Housing of a signal-contact block that an installer fits on a contactor's head without tools. Heights are from the head, depths from its centre plane, in mm.

- Head: depth 15.7 each way. Dovetails 6 wide, 2.4 high, 60°, 14.5 either side of centre, from depth 3.25 to 9 in front and 3.25 to 15.7 behind. The block drops on, then slides 6 rearwards to a stop.
- On the head: the contactor's T-head, which drives the slider, 9.4 x 6 at the centre and 3.5 high at rest; and the latch's keeper, 4.4 wide and 1.1 high, 6.4 right of centre, from depth 3.25 to 10.45 behind.
- Slider: web 38.1 x 2, travelling 4.5 down; its lower part, 17 x 6, dips through the floor.
- Eight contact strips, 8.7 x 1.6: tops at 18, pitch 10, M3 screws at depth 14.7, front and rear; 50 N wire pull.
- Top plate: 38.75 x 17.3, but 40.6 wide within depth 4.3; seated at 28.8, with snap legs 5 either side of centre and a sleeve for the slider, 20.6 x 8.6, reaching 4.1 below the seat.
- Latch: 3 thick, behind depth 10.5, up to height 8.75.
- Finger guards: 37.4 wide, 10.1 above the strips.
- 400 V, flame-retardant. 100,000 a year.

The drop-and-slide fitting shapes the underside. The dovetail grooves are interrupted within 3.25 mm of the centre plane and again behind 9 mm, so that with the block 6 mm forward both lengths of rail enter from below. Sliding back brings the undercut over them. Two toes, 2 mm thick and reaching 2.3 mm below the head, then stop against its front. An arch from front to rear, 18 mm wide and 3.9 mm high at its ends, clears the T-head and the keeper on the way.

Inside, 1.2 mm dividers part the four contact chambers, and a narrow central slot lets the slider's web cross them. The floor is open only where the slider dips through. Each terminal lane has a sill in front of the screw's end, which takes the wire's pull.

A pocket under the rear terminal row holds the latch, and one under the front row keeps the walls even. I mould it in PA6-GF30 V0, for stiff thin walls that resist fire, with slides for the two terminal faces.

CAD program (FreeCAD, mm):

```python
"""Block body."""

import math

import FreeCAD as App
import Part
from FreeCAD import Vector

DRAFT, WALL = 0.5, 2
PLAY, MOUTH_PLAY, SEAT, GRIP = 0.25, 0.35, 0.05, 0.08  # running fit, the same at a drafted pocket's mouth, seat, press fit
LANES = (-15, -5, 5, 15)
BARRIERS = (-10, 0, 10)
NC_LANES = LANES[1:3]
MIDDLE = (0,)
TOWER_W = 43
HEAD_Z = 75.5
DOVETAIL_X, DOVETAIL_W, DOVETAIL_H, DOVETAIL_D, DOVETAIL_ANGLE = 14.5, 6, 2.4, 9, 60
SCREW_D = 20
REACH = 4.3
SILL_H = 3.4
POCKET_H = 7.8
FIN_H = 10.2
CHEEK_H = 8.8
HEAD_D = SCREW_D - REACH
STRIP_T = 1.6
PAD_W = 8.7
TONGUE_W = 4.6
THREAD = 3
GUARD_W = 37.4
TAB = 0.65
TAB_H = (6, 7.4)
BARB, BARB_L = 0.5, 2
STROKE = 4.5
FRAME_W = 7
FRAME_D = 3
PLATE_D = 1
CARRIER_W = LANES[-1] - LANES[0] + FRAME_W
AUX_TIP_H = 0.6
LEAD_IN = 0.6
BLOCK_Z, BLOCK_TOP_Z, BLOCK_W, PANEL_D, BLOCK_FIN_D, BLOCK_FIN_Z, BLOCK_FIN_R = HEAD_Z, 105.7, 41.8, 5.3, 24.5, 80.5, 1.2
AUX_SCREW_D, AUX_STRIP_Z, AUX_LANE_W, BLOCK_CHEEK_D, BLOCK_EDGE_R = 14.7, 93.5, 7.2, 23, 0.4
BLOCK_DECK_Z, ARCH_W, TOE_W, TOE_Z = 83, 18, 9.5, 73.2
CHAMBER_W, CHAMBER_D, DIVIDER, DIVIDER_D, ARCH_Z, FLOOR_Z = 39, 8.8, 1.2, 6, 79.4, 81
LID_T = 1.4
RIDGE_D = 4.3
RIDGE_W = 40.6
HORN_H = 2.7
LID_Z = BLOCK_TOP_Z - LID_T
LID_LEG_W = 3
LID_LEG_H = 6.5
SLEEVE_H = LID_T + HORN_H
CATCH_BACK = 1.3
CORING_Z = 84.3
CATCH_BACK_Z = CORING_Z - SEAT - CATCH_BACK
AUX_WALL_D = AUX_SCREW_D - REACH
AUX_SLOT_Z = (AUX_STRIP_Z - STRIP_T - AUX_TIP_H - PLAY, AUX_STRIP_Z + AUX_TIP_H + PLAY)
LID_WINDOW_Z = (LID_Z - LID_LEG_H - WALL, LID_Z - LID_LEG_H + 4 * SEAT)


def pair(x):
    return -x, x


def drafted_pad(width, height, length, angle, position, turn):
    """A pad along y that narrows away from its start, turned about x and put at the position."""
    x, z = width / 2, height / 2
    inset = length * math.tan(math.radians(angle))
    pad = Part.makeWedge(-x, 0, -z, inset - z, inset - x, x, length, z, z - inset, x - inset)
    pad.Placement = App.Placement(position, App.Rotation(Vector(1, 0, 0), turn))
    return pad


def along_y(xs, width, heights, depths, angle=DRAFT, zero=0):
    """A drafted pad or pocket at each x, extruded from the first depth to the second."""
    return [drafted_pad(width, heights[1] - heights[0], abs(depths[1] - depths[0]), angle,
                        Vector(x, -depths[0], sum(heights) / 2 - zero), 180 if depths[1] > depths[0] else 0)
            for x in xs]


def along_z(xs, width, depths, heights, angle=DRAFT, zero=0):
    """A drafted pad or pocket at each x, extruded from the first height to the second."""
    return [drafted_pad(width, depths[1] - depths[0], abs(heights[1] - heights[0]), angle,
                        Vector(x, -sum(depths) / 2, heights[0] - zero), 90 if heights[1] > heights[0] else -90)
            for x in xs]


def dovetails(xs, z, depths, grow):
    """The grooves for the rails that a block slides on."""
    angle = math.radians(DOVETAIL_ANGLE)
    low, high = z - PLAY - grow, z + DOVETAIL_H + grow
    wide = DOVETAIL_W / 2 + grow / math.sin(angle) + grow / math.tan(angle)
    narrow = wide - (high - low) / math.tan(angle)
    grooves = []
    for x in xs:
        corners = [(x - narrow, low), (x + narrow, low), (x + wide, high), (x - wide, high), (x - narrow, low)]
        outline = Part.makePolygon([Vector(px, -depths[0], pz) for px, pz in corners])
        grooves.append(Part.Face(outline).extrude(Vector(0, depths[0] - depths[1], 0)))
    return grooves


def cut_terminal_row(body, towers, screw_d, strip_z, fin_d, low_z, lane_w, edge_r):
    """Four lanes between barriers, with grooves for the contact strips and the guard's tabs, and notches for its barbs."""
    lanes, wall_d, top = [t + x for t in towers for x in LANES], screw_d - REACH, strip_z + FIN_H
    body = body.cut(along_y(lanes, lane_w, (low_z - 1, top + 1), (fin_d, screw_d + REACH))).removeSplitter()
    body = body.cut(along_y(lanes, lane_w, (strip_z - SILL_H, top + 1), (fin_d, wall_d))).removeSplitter()
    body = body.makeFillet(edge_r, [e for e in body.Edges
                                    if e.CenterOfMass.y < -screw_d - REACH - 1 and e.Length > FIN_H])
    for pockets in (
        along_y(lanes, PAD_W + PLAY, (strip_z - STRIP_T - 2 * SEAT, strip_z + 2 * SEAT), (fin_d, screw_d + WALL)),
        along_y(lanes, PAD_W - GRIP, (strip_z - STRIP_T, strip_z), (fin_d, wall_d), 0),
        along_y([t + x for t in towers for x in pair(GUARD_W / 2)], 2 * TAB + PLAY, TAB_H, (fin_d, screw_d + REACH), 0, -strip_z),
        along_z([t + x for t in towers for x in BARRIERS], 2 * WALL, (wall_d, wall_d + BARB_L + PLAY), (top, top - 2 * BARB), 0),
        # each screw's end stands behind a sill, so that a pull on the wire can't draw the strip out
        along_z(lanes, THREAD + WALL, (screw_d - THREAD, screw_d + THREAD / 2 + PLAY), (strip_z - STRIP_T, strip_z - POCKET_H)),
    ):
        body = body.cut(pockets).removeSplitter()
    return body


def block_chamber():
    """All that is open toward the block's top plate."""
    inner_w = LANES[1] - LANES[0] - DIVIDER
    outer_w = CHAMBER_W / 2 - BARRIERS[-1] - DIVIDER / 2
    return (
        along_z(NC_LANES, inner_w, pair(CHAMBER_D), (BLOCK_TOP_Z, FLOOR_Z), zero=BLOCK_Z)
        + along_z(pair((CHAMBER_W - outer_w) / 2), outer_w, pair(CHAMBER_D), (BLOCK_TOP_Z, FLOOR_Z), zero=BLOCK_Z)
        + along_z(MIDDLE, CHAMBER_W, pair(PLATE_D + MOUTH_PLAY), (BLOCK_TOP_Z, FLOOR_Z), zero=BLOCK_Z)
        + along_z(MIDDLE, CHAMBER_W, pair(FRAME_D + LEAD_IN), (BLOCK_TOP_Z, LID_Z - STROKE - WALL), zero=BLOCK_Z)
        + along_z(MIDDLE, CHAMBER_W, pair(RIDGE_D + PLAY), (BLOCK_TOP_Z, LID_Z - SLEEVE_H - PLAY), zero=BLOCK_Z)
        + along_z(MIDDLE, CHAMBER_W, pair(DIVIDER_D), (BLOCK_TOP_Z, LID_Z), zero=BLOCK_Z)
        + along_z(MIDDLE, RIDGE_W + PLAY, pair(RIDGE_D + PLAY / 2), (BLOCK_TOP_Z, LID_Z), zero=BLOCK_Z)
    )


def block_coring():
    """Pockets under the terminal rows, the rear one for the latch, the slider's way through the floor,
    and the gaps in the grooves by which the block is set down over the rails"""
    coring = []
    for depths in (AUX_WALL_D, HEAD_D - WALL), (WALL - HEAD_D, -AUX_WALL_D):
        coring += along_z(MIDDLE, CARRIER_W, depths, (BLOCK_Z, CORING_Z), zero=BLOCK_Z)
    coring += along_z(MIDDLE, ARCH_W + 2 * PLAY, pair(FRAME_D + LEAD_IN), (BLOCK_Z, FLOOR_Z), zero=BLOCK_Z)
    for depths in pair(FRAME_D + PLAY), (-HEAD_D - 1, -DOVETAIL_D):
        coring += along_z(pair(DOVETAIL_X), DOVETAIL_W + 1, depths, (0, DOVETAIL_H + 2 * SEAT))
    return coring


fins = []
for width, height, depth in (BLOCK_W, CHEEK_H, BLOCK_CHEEK_D), (LANES[-1] - LANES[0], FIN_H, BLOCK_FIN_D):
    fin = along_y(MIDDLE, width, (BLOCK_FIN_Z, AUX_STRIP_Z + height), (0, depth), zero=BLOCK_Z)[0]
    front = [e for e in fin.Edges if e.BoundBox.YMax < 0.01 - depth]
    fins.append(fin.makeFillet(BLOCK_FIN_R, [max(front, key=lambda e: e.CenterOfMass.z)]))
body = fins[0].fuse(fins[1]).removeSplitter()
body = cut_terminal_row(body, MIDDLE, AUX_SCREW_D, AUX_STRIP_Z - BLOCK_Z, BLOCK_FIN_D, 0, AUX_LANE_W, BLOCK_EDGE_R)
body = body.cut(along_y(LANES, AUX_LANE_W, (BLOCK_Z, BLOCK_DECK_Z), (BLOCK_FIN_D, HEAD_D), zero=BLOCK_Z)).removeSplitter()
for width, top_z, depth in (
    (BLOCK_W, BLOCK_DECK_Z, HEAD_D),
    (BLOCK_W, BLOCK_TOP_Z, AUX_WALL_D),
    (TOWER_W, BLOCK_TOP_Z, PANEL_D),
):
    body = body.fuse(along_y(MIDDLE, width, (BLOCK_Z, top_z), (0, depth), zero=BLOCK_Z)).removeSplitter()
body = body.cut(along_y(MIDDLE, ARCH_W, (TOE_Z, ARCH_Z), (HEAD_D, 0), zero=BLOCK_Z)).removeSplitter()
# slots for the contacts, and windows for the top plate's legs
body = body.cut(along_y(LANES, TONGUE_W + PLAY, AUX_SLOT_Z, (AUX_WALL_D, DIVIDER_D), 0, BLOCK_Z)).removeSplitter()
body = body.cut(along_y(NC_LANES, LID_LEG_W + 2 * PLAY, LID_WINDOW_Z, (AUX_WALL_D, DIVIDER_D), 0, BLOCK_Z)).removeSplitter()
body = body.fuse(body.mirror(Vector(), Vector(0, 1, 0))).removeSplitter()
body = body.cut(block_chamber()).removeSplitter()
body = body.cut(block_coring()).removeSplitter()
body = body.cut(dovetails(pair(DOVETAIL_X), 0, pair(HEAD_D), 2 * SEAT)).removeSplitter()
# window for the latch's barb
body = body.cut(along_y(NC_LANES[:1], BARB_L + 4 * PLAY, (CATCH_BACK_Z - 3 * SEAT, CORING_Z),
                        (-BLOCK_FIN_D, -AUX_WALL_D - 1), zero=BLOCK_Z)).removeSplitter()
# toes that stop against the tower's head
body = body.fuse(along_y(pair((ARCH_W + TOE_W) / 2 + PLAY), TOE_W, (TOE_Z, BLOCK_DECK_Z + 1),
                         (HEAD_D, HEAD_D + WALL), zero=BLOCK_Z)).removeSplitter()
soles = sorted([e for e in body.Edges if TOE_Z - BLOCK_Z - 1 <= e.CenterOfMass.z <= -1], key=lambda e: e.CenterOfMass.x)
body = body.makeFillet(BLOCK_FIN_R, [soles[0], soles[-1]]).removeSplitter()

result = body
Part.show(result)
```
